A control board lies in a shallow sheet-metal case that is open at the front and top. Design its cover. The datum is the case's midline, at its front plane and underside.

- The case is 330 mm wide. The cover rests on its side flanges, 20 mm wide and 102.5 mm up, which have M3 nuts at ±154 mm, 110 mm behind the front.
- A bulkhead stands 147 mm behind the front.
- A safety relay on the bulkhead's rail stands 7 mm above the cover, from 134 to 156 mm right and from 39.5 mm behind the front. It unclips.
- Cable looms come down from above, between 33 and 76 mm behind the front and from 110 mm left to 60 mm right. A rubber edge strip lines the sheet where they pass; its lips reach 1.5 mm over the sheet, and the one underneath is 1 mm thick.
- A row of plugs, 31 mm behind the front and up to 42 mm either side, must be reachable with the cover on.
- The board is cooled by still air.
- Only the front and top are open to technicians; the voltage is 24 V.
- 120 a year.

Two open sides that meet at an edge ask for an L with one bend. It is 1.52 mm stainless 304, laser-cut, folded and polished, so there is no paint to chip where cables rub.

The front is 104 mm high and the top runs back 146 mm, 1 mm short of the bulkhead. Two 3.4 mm holes take the M3 screws. The right one lies under the safety relay, which is unclipped before the cover comes off. The front edge has no screws of its own; the fold keeps it straight.

Looms and fingers share one opening in the top, 284 x 70 mm with round ends, centred on the midline. It begins 12 mm behind the front, so it lies over the plug row, and leaves 9 mm of flat sheet beside the bend. The case's flanges begin 145 mm from the midline. An end at 150 mm would run 5 mm over a flange, where the edge strip finds no room under the sheet. The opening therefore ends at 142 mm on either side; the strip's lips reach 143.5 mm and clear both flanges by 1.5 mm.

Ten slots of 98 x 6.5 mm in the front give about 63 cm² for air. It enters there and leaves through the top opening.

The part in build123d (millimetres):

```python
"""Controller cover.

Drawn where it lies in the cabinet: the brief's datum is at x = 0, y = 313, z = 644, and y runs from the case's front to the bulkhead.
"""

import math
from build123d import *

T_CASE = 1.52
CLEAR = {2: 2.4, 3: 3.4, 4: 4.5, 5: 5.5, 6: 6.6}  # ISO 273 clearance holes


def grid(us, vs):
    return [(u, v) for u in us for v in vs]


def both(size, middle=0):
    return (middle - size, middle + size)


def row(first, step, count):
    return [first + step * k for k in range(count)]


BULKHEAD_Y = 460
RACK_Y = 313
CASE_X, CASE_Z = 165, (644, 748)
CASE_VENTS = grid(both(103), row(671, 13, 5))
CASE_WINDOW, CASE_WINDOW_AT = (284, 70), (0, RACK_Y + 47)  # its edge strip fits between the case's flanges
CASE_LID_SCREWS = grid(both(CASE_X - 11), [RACK_Y + 110])
CUT = Mode.SUBTRACT
WAYS = {"+X": (1, 0, 0), "-X": (-1, 0, 0), "+Y": (0, 1, 0), "-Y": (0, -1, 0), "+Z": (0, 0, 1), "-Z": (0, 0, -1)}
ORIGIN = [(0, 0)]


def plane(axis, at):
    return {"X": Plane.YZ.offset(at), "Y": Plane.XZ.offset(-at), "Z": Plane.XY.offset(at)}[axis]


def pull(sketch, axis, span, mode):
    extrude(sketch.sketch, amount=abs(span[1] - span[0]), dir=WAYS["+" + axis], mode=mode)


def prism(axis, span, corners, mode=Mode.ADD):
    """An outline of corners (u, v) or (u, v, radius)."""
    with BuildSketch(plane(axis, min(span))) as sketch:
        with BuildLine():
            Polyline(*[corner[:2] for corner in corners], close=True)
        make_face()
        for u, v, radius in [corner for corner in corners if len(corner) == 3]:
            fillet(sketch.vertices().sort_by_distance((u, v, 0))[0], radius)
    pull(sketch, axis, span, mode)


def rounds(axis, span, d, places=ORIGIN, mode=Mode.ADD):
    with BuildSketch(plane(axis, min(span))) as sketch:
        with Locations(*places):
            Circle(d / 2)
    pull(sketch, axis, span, mode)


def holes(axis, span, d, places=ORIGIN):
    rounds(axis, span, d, places, CUT)


def slots(axis, span, size, places=ORIGIN, angle=0, mode=CUT):
    with BuildSketch(plane(axis, min(span))) as sketch:
        with Locations(*places):
            SlotOverall(*size, rotation=angle)
    pull(sketch, axis, span, mode)


def fold(axis, span, t, line):
    """Sheet t thick, bent along the line at an inner radius of t. The line is the outside of the first bend."""
    corners = [Vector(*corner) for corner in line]
    ways = [(b - a).normalized() for a, b in zip(corners, corners[1:])]
    turns = [a.cross(b).Z for a, b in zip(ways, ways[1:])]
    normals = [Vector(-way.Y, way.X) * math.copysign(1, turns[0]) for way in ways]
    mitres = [normals[0], *[(a + b) / (1 + a.dot(b)) for a, b in zip(normals, normals[1:])], normals[-1]]
    outer = [(), *[(2 * t if turn * turns[0] > 0 else t,) for turn in turns], ()]
    near = [(c.X, c.Y, *r) for c, r in zip(corners, outer)]
    far = [(c.X + m.X * t, c.Y + m.Y * t, *[3 * t - radius for radius in r]) for c, m, r in zip(corners, mitres, outer)]
    prism(axis, span, near + far[::-1])


top = (CASE_Z[1] - T_CASE, CASE_Z[1])
with BuildPart() as cover:
    fold("X", both(CASE_X), T_CASE, [(RACK_Y, CASE_Z[0]), (RACK_Y, CASE_Z[1]), (BULKHEAD_Y - 1, CASE_Z[1])])
    slots("Y", (RACK_Y, RACK_Y + T_CASE), (98, 6.5), CASE_VENTS)
    slots("Z", top, CASE_WINDOW, [CASE_WINDOW_AT])
    holes("Z", top, CLEAR[3], CASE_LID_SCREWS)

result = cover.part
```
